This sprung plunger, 100 a year, snaps over the 63 mm flange of a BT40 holder and closes the open side of a changer arm's cradle. Its axis passes 18 mm from the holder's axis, on the open side; measured from the holder's axis toward the arm's middle, it runs in a 16.1 mm bore from 70 to 102 mm and a 16.5 mm bore to 274 mm, whose last 30 mm hold a 55 N spring of 11.8 mm inside and 15 mm outside diameter, then a 6 mm hole leads to a lock that stands at 278 mm, or 285 mm when released, and a 6 mm pin, the tip of a screw, at 237 mm reaches from the open side to within 5 mm of the plunger's axis. It must move 7 mm in and 1 mm out, and hold the flange's 5.4 mm wide front land against 115 N toward the open side, among chips and coolant mist.

The nose has two slopes. A 35° ramp lets the flange push the plunger in, and a 33° flank then bears on the flange's land; a 3 mm radius joins them. Through the flank, 115 N sideways becomes 115 × tan 57° = 177 N along the plunger, far more than the spring's 55 N. A 5 mm stem therefore reaches through the spring to within 0.3 mm of the lock, which takes this push.

The nose stands 44 mm out of its guide: 115 N × 44 mm / 399 mm³ = 13 MPa in the 15.96 mm shank.

I use 42CrMo4 bar, turn the stem and mill nose and groove. The nose is hardened because holders slide over it at every change, and the shank is ground.

A 10 mm pilot, 21 mm long, stiffens the stem inside the spring and still clears the bore's floor by 2 mm at full travel. The bore centres the spring: it stands 0.75 mm off the coils, the pilot 0.9 mm. The pin runs in a groove 6.2 mm wide and 14 mm long, which limits the travel and keeps the flank facing the holder.

The part in CadQuery (millimetres):

```python
"""Grip plunger.

The origin lies on its axis at the shank's rear end, 244 mm from the holder's axis; z points to the nose, and -y to the open side.
PLUNGER_FROM, GUIDE_SCREW_AT and LOCK_AT count from the arm's middle, 420 mm from the holder's axis.
"""

import math
import cadquery as cq

REACH = 420  # arm shaft to each holder
ROOT_R = 0.5
FLANGE_D = 63
PLUNGER_D = 16
PLUNGER_OFF = 18
PLUNGER_FROM = 176
GUIDE_SCREW_AT = 183
GRIP_FLANK, GRIP_RAMP, GRIP_CREST_R, GRIP_LAND = 33, 35, 3, 2.5  # the nose: a flank that bears on the front land of the holder's flange, and a ramp that lets it in
STOP_GROOVE, STOP_GROOVE_AT = (6.2, 14, 4.5), GUIDE_SCREW_AT - PLUNGER_FROM + 3  # width, length and floor; its screw leaves the plunger 1 out and 7 in
STEM_D, SPRING_PILOT = 5, (10, 21)  # the plunger's stem reaches through its spring to the lock
LOCK_AT = 132
LOCK_D = 20
LOCK_PLAY = 0.3
STEM_END = LOCK_AT + LOCK_D / 2 + LOCK_PLAY


def polar(r, angle):
    return cq.Vector(r * math.cos(math.radians(angle)), r * math.sin(math.radians(angle)))


def round_roots(piece, *roots):
    """Rounds the inside corners that are circles, each given as (diameter, height)."""
    return (
        piece.edges("%CIRCLE")
        .filter(lambda edge: any(math.dist((2 * edge.radius(), edge.Center().z), root) < 0.01 for root in roots))
        .fillet(ROOT_R)
    )


def plunger_nose():
    """The ramp, crest and flank of a grip plunger, as (y, z)."""
    crest = cq.Vector(PLUNGER_OFF, REACH - PLUNGER_FROM) - polar(FLANGE_D / 2, 90 - GRIP_FLANK) - polar(GRIP_LAND, -GRIP_FLANK)
    ramp, flank = crest - polar(PLUNGER_D, GRIP_RAMP), crest + polar(PLUNGER_D, -GRIP_FLANK)
    return [(p.x, p.y) for p in (ramp, crest, flank)]


nose, (wide, long, floor) = plunger_nose(), STOP_GROOVE
nose_prism = (
    cq.Workplane("YZ")
    .polyline([(nose[0][0], 0), *nose, (nose[-1][0], 0)])
    .close()
    .extrude(PLUNGER_D / 2 + 1, both=True)
    .edges(">Z")
    .fillet(GRIP_CREST_R)
)
plunger = (
    cq.Workplane("XY")
    .circle((PLUNGER_D - 0.04) / 2)
    .extrude(REACH - PLUNGER_FROM)
    .intersect(nose_prism)
)

# spring pilot and stem
plunger = (
    plunger.faces("<Z").workplane()
    .circle(SPRING_PILOT[0] / 2)
    .extrude(SPRING_PILOT[1])
    .faces("<Z").edges().chamfer(1)
    .faces("<Z").workplane()
    .circle(STEM_D / 2)
    .extrude(PLUNGER_FROM - SPRING_PILOT[1] - STEM_END)
    .faces("<Z").edges().chamfer(0.3)
)
plunger = round_roots(plunger, (STEM_D, -SPRING_PILOT[1]), (SPRING_PILOT[0], 0))

# stop groove, with a rounded floor
groove = (
    cq.Workplane("XZ", origin=(0, -floor, STOP_GROOVE_AT))
    .slot2D(long, wide, 90)
    .extrude(PLUNGER_D - floor)
)
plunger = (
    plunger.cut(groove)
    .edges(cq.selectors.BoxSelector(
        (-wide, -floor - 0.01, STOP_GROOVE_AT - long),
        (wide, -floor + 0.01, STOP_GROOVE_AT + long),
    ))
    .fillet(ROOT_R)
)

result = plunger
```
